One pull of a handle must charge a circuit breaker's closing springs. This toothed lever takes the handle's 90° and drives a pinion with it. Angles run from rearward toward up, about the lever's own axis, with the handle home; the lever turns the same way.

- Pinion: 18 teeth, module 2, 62 mm away at 22.8°, 13 mm wide.
- Hub: an 18 mm sleeve, pressed in.
- Handle's link: on an 8 mm pin pressed in at 31 mm radius, 48°.
- A second link, to a stop prop: on an 8 mm pin at 17 mm radius, 80°.
- Stop: a fixed 11.9 mm axle at 21.5 mm radius, 240°. It must end the stroke both ways.

Neighbouring parts leave 13.6 mm of width. The operator's 250 N at 209 mm gives 52 Nm, also against the stop. The teeth are greased and work under load at every closing. 2,000 a year.

At 62 mm from an 18-tooth pinion, module 2 gives a 44-tooth wheel, so 90° here turns the pinion by 220°. Only 11 pitches ever mesh. The part has 14 teeth, which leaves spares at both ends, and the rest of the rim is cut back to 31.5 mm radius.

It is 12 mm thick in the 13.6 mm gap. The tooth force is 52 Nm / 44 mm = 1.2 kN, or 1,200 / (12 × 2 × 0.40) = 125 MPa at the root.

The stop axle runs in a curved slot, 12.1 mm wide, whose two ends limit the stroke. The slot lies opposite the teeth, with 6.4 mm of steel between it and the bore. The crank arm ends at 39 mm radius, inside the teeth's root circle of 41.5 mm, so the hob can run past it.

The blank is milled and the teeth are hobbed. 16MnCr5 is case-hardened to 58 HRC for wear over a tough core, and the bores are then ground true.

CAD program (CadQuery, mm):

```python
"""Sector."""

import math
import cadquery as cq


def polar(radius, angle, about=(0, 0)):
    return (about[0] + radius * math.cos(math.radians(angle)), about[1] + radius * math.sin(math.radians(angle)))


def heading(start, end):
    return math.degrees(math.atan2(end[1] - start[1], end[0] - start[0]))


PIN_D = 8
AXLE_D = 12
HUB_D = 18
HANDLE = (2, 110)
HANDLE_SWING = 90
LINK_ARM = polar(31, 48)
MODULE = 2
BACKLASH = 0.15
SECTOR_TEETH = 44
PINION_TEETH = 18
SECTOR_T = 12
CAMSHAFT = (184, 134)
MESH_SPAN = MODULE * (SECTOR_TEETH + PINION_TEETH) / 2
MESH = math.degrees(math.asin((CAMSHAFT[1] - HANDLE[1]) / MESH_SPAN))
SECTOR_HUB, SECTOR_STOP_R, SECTOR_STOP_AT = 31.5, 21.5, 240
PROP_CRANK = polar(17, 80)


def arm(hub, end, thickness):
    """A round end (centre, radius), tied to the hub by its tangents."""
    (origin, hub_r), (centre, radius) = hub, end
    way = heading(origin, centre)
    spread = math.degrees(math.acos((hub_r - radius) / math.dist(origin, centre)))
    return (
        cq.Workplane("XY")
        .moveTo(*polar(hub_r, way - spread, origin))
        .lineTo(*polar(radius, way - spread, centre))
        .threePointArc(polar(radius, way, centre), polar(radius, way + spread, centre))
        .lineTo(*polar(hub_r, way + spread, origin))
        .close()
        .extrude(thickness)
    )


def gear(teeth, thickness, backlash=BACKLASH, at=0):
    """Involute teeth of 20 degrees, the first one toward at."""
    pitch = MODULE * teeth / 2
    base, root, tip = pitch * math.cos(math.radians(20)), pitch - 1.25 * MODULE, pitch + MODULE

    def roll(r):
        return math.degrees(math.tan(math.acos(base / r)) - math.acos(base / r))

    radii = [root + (tip - root) * (k / 5) ** 1.5 for k in range(6)]
    flank = [(r, 90 / teeth - math.degrees(backlash / 2 / pitch) + roll(pitch) - roll(r)) for r in radii]
    profile = cq.Workplane("XY").moveTo(*polar(root, at - flank[0][1]))
    for k in range(teeth):
        middle = at + 360 * k / teeth
        rising = [polar(r, middle - half) for r, half in flank]
        falling = [polar(r, middle + half) for r, half in reversed(flank)]
        profile = (
            profile.spline(rising[1:], includeCurrent=True)
            .threePointArc(polar(tip, middle), falling[0])
            .spline(falling[1:], includeCurrent=True)
            .threePointArc(polar(root, middle + 180 / teeth), polar(root, middle + 360 / teeth - flank[0][1]))
        )
    return profile.close().extrude(thickness)


def arc_slot(radius, start, end, width, thickness):
    """A round-ended slot along an arc about the origin."""
    middle, half = (start + end) / 2, width / 2
    return (
        cq.Workplane("XY")
        .moveTo(*polar(radius + half, start))
        .threePointArc(polar(radius + half, middle), polar(radius + half, end))
        .threePointArc(polar(half, end + 90, polar(radius, end)), polar(radius - half, end))
        .threePointArc(polar(radius - half, middle), polar(radius - half, start))
        .threePointArc(polar(half, start - 90, polar(radius, start)), polar(radius + half, start))
        .close()
        .extrude(thickness)
    )


def near(radius, angle):
    return cq.selectors.NearestToPointSelector((*polar(radius, angle), SECTOR_T / 2))


O = (0, 0)

tooth = 360 / SECTOR_TEETH
first, last = MESH - 12.5 * tooth, MESH + 1.5 * tooth

wedge = (
    cq.Workplane("XY")
    .polyline([O, polar(90, first), polar(90, MESH - 5 * tooth), polar(90, last)])
    .close()
    .extrude(SECTOR_T)
)
sector = (
    cq.Workplane("XY")
    .circle(MODULE * (SECTOR_TEETH + 2) / 2)
    .extrude(SECTOR_T)
    .intersect(wedge)
    .union(cq.Workplane("XY").circle(SECTOR_HUB).extrude(SECTOR_T))
    .union(arm((O, 14), (LINK_ARM, 8), SECTOR_T))
)

# Rounds the sharp inside corners of a flat piece, as the cutter leaves them.
sector = sector.edges(near(SECTOR_HUB, first) + near(34.2, last) + near(SECTOR_HUB, 63.1)).fillet(3.5)

sector = sector.intersect(gear(SECTOR_TEETH, SECTOR_T, at=MESH))
sector = sector.cut(
    arc_slot(SECTOR_STOP_R, SECTOR_STOP_AT - HANDLE_SWING, SECTOR_STOP_AT, AXLE_D + 0.1, SECTOR_T)
)
sector = sector.cut(cq.Workplane("XY").circle(HUB_D / 2).extrude(SECTOR_T))
sector = sector.cut(
    cq.Workplane("XY").pushPoints([LINK_ARM, PROP_CRANK]).circle(PIN_D / 2).extrude(SECTOR_T)
)

result = sector
```
